Design the stationary contact tip for a 125 A, 400 V breaker pole. It carries the current when closed, and the arc starts on it when the contacts part, up to a fault of 20 kA, or 30 kA at 240 V. It must resist welding to its partner.

- Seat: the flat top of a silvered copper strap, 14.4 mm wide.
- Partner: a silver-nickel tip 4 mm wide, 8 mm long and 1.5 mm thick, on an arm with a little side play. Closed, its face lies parallel to the strap and 1.5 mm above it, pressed with 11 to 16 N. The arm can follow 2.8 mm of wear, counted over both tips.

Our factory cannot get tungsten or graphite grades. Two go into each breaker, 400,000 a year.

Two tips of the same silver grade weld more readily than an unlike pair. The partner is silver-nickel, so this one is silver tin oxide, which also stands up to arcing and needs neither tungsten nor graphite.

It is a plain prism, 8 × 8 × 1.5 mm, with corners of 0.6 mm radius. The length matches the partner's 8 mm. The width is twice the partner's 4 mm, so the arm can sit up to 2 mm off centre and still land fully on silver.

The 1.5 mm height meets the partner's closed face. Together the two tips hold 3.0 mm of material, and the arm can follow 2.8 mm of wear, so hardly any silver is out of reach.

A prism with one flat seat can be pressed from powder and sintered without machining. It is brazed to the strap through a fine-silver back, since braze wets tin oxide poorly.

The part in build123d (millimetres):

```python
"""Fixed contact tip."""

from build123d import *

DRAFT = 0.5
TIP = 8
TIP_T = 1.5


def drafted(plan, h0, h1, mode=Mode.ADD, taper=DRAFT):
    """A plan view, extruded from h0 and narrowing toward h1."""
    start, solids = Plane.XY.offset(h0), []
    for face in plan.faces():
        solid = Solid.extrude(start * face, (0, 0, h1 - h0))
        walls = solid.faces().filter_by(lambda wall: abs(wall.normal_at().Z) < 0.5)
        solids.append(solid.draft(walls, start, taper if h1 > h0 else -taper) if taper else solid)
    add(solids, mode=mode)


def block(xs, us, h0, h1, radius=0, mode=Mode.ADD, taper=DRAFT):
    with BuildSketch() as plan, Locations((sum(xs) / 2, sum(us) / 2)):
        size = abs(xs[1] - xs[0]), abs(us[1] - us[0])
        RectangleRounded(*size, radius) if radius else Rectangle(*size)
    drafted(plan.sketch, h0, h1, mode, taper)


def about(middle, half):
    return middle - half, middle + half


width = TIP

with BuildPart() as part:
    block(about(0, width / 2), about(0, TIP / 2), 0, TIP_T, 0.6, taper=0)

result = part.part
```
